Each of a robot's two bin doors turns on two of these, one at its head and one at its sill. Measured from the shoulder that rests on the bush, the bush has an 8 mm bore and is 7 mm long. Beyond it, at the sill, a clutch with an 8 mm D-shaped bore, its flat 3.3 mm from the axis, grips the last 12 mm and turns the door with up to 1.5 N m. On the other side of the shoulder, a steel strip in the door lies with its face 3 mm from the axis and is held by M3 screws at 30 and 46 mm. A 4 mm dowel crosses the axis at 3 mm and meets the side of a fixed stop 14.4 mm out. Doors open many times a day, unlubricated. 8,000 a year.

Round steps on one axis call for turning, and 303 stainless cuts freely and needs no coating on its bearing surface.

The journal is 7.95 mm, for running play in the 8 mm bush, and 21 mm long: the bush, 1 mm spare and 13 mm with a flat for the clutch. Torsion there is about 15 MPa as a round shaft. The pin at the door's head has the same flat unused, so one piece serves all four places.

The body is 10 mm bright bar, left at its bought diameter, 54 mm long. From 21 mm on it is milled flat, 3 mm from the axis, so the strip cannot turn on it, and two M3 threads cross it there. The dowel's hole is reamed through the full round near the shoulder. At the stop, 1.5 N m over 14.4 mm is 104 N, little for a 4 mm dowel.

CAD program (CadQuery, mm):

```python
"""Hinge pin."""

import cadquery as cq

PIN_D, JOURNAL_D, PIN_BODY, PIN_JOURNAL, PIN_FLAT, PIN_FLAT_FROM, PIN_HOLES = 10, 8, 54, 21, 3, 21, (30, 46)
DOWEL_D = 4
DOWEL_Z = 3

PIN_PLAY, JOURNAL_FLAT, JOURNAL_FLAT_END = 0.05, 3.3, 13


def hinge_pin_profile():
    r, j = PIN_D / 2, (JOURNAL_D - PIN_PLAY) / 2
    return [(0, -PIN_JOURNAL), (j - 0.5, -PIN_JOURNAL), (j, 0.5 - PIN_JOURNAL), (j, 0), (r, 0), (r, PIN_BODY - 0.5), (r - 0.5, PIN_BODY), (0, PIN_BODY)]


def make_hinge_pin():
    pin = cq.Workplane("XZ").polyline(hinge_pin_profile()).close().revolve(360, (0, 0), (0, 1))

    # flats for the door's steel strip and for the clutch
    strip_flat = cq.Workplane("XY", origin=(PIN_FLAT, 0, PIN_FLAT_FROM)).box(
        PIN_D, 2 * PIN_D, PIN_BODY - PIN_FLAT_FROM, centered=(False, True, False)
    )
    clutch_flat = cq.Workplane("XY", origin=(JOURNAL_FLAT, 0, -PIN_JOURNAL)).box(
        PIN_D, 2 * PIN_D, JOURNAL_FLAT_END, centered=(False, True, False)
    )
    pin = pin.cut(strip_flat).cut(clutch_flat)

    holes = cq.Workplane("YZ").pushPoints([(0, z) for z in PIN_HOLES]).circle(3 / 2).extrude(PIN_D, both=True)
    dowel_hole = cq.Workplane("XZ").center(0, DOWEL_Z).circle(DOWEL_D / 2).extrude(PIN_D, both=True)
    return pin.cut(holes).cut(dowel_hole)


result = make_hinge_pin()
```
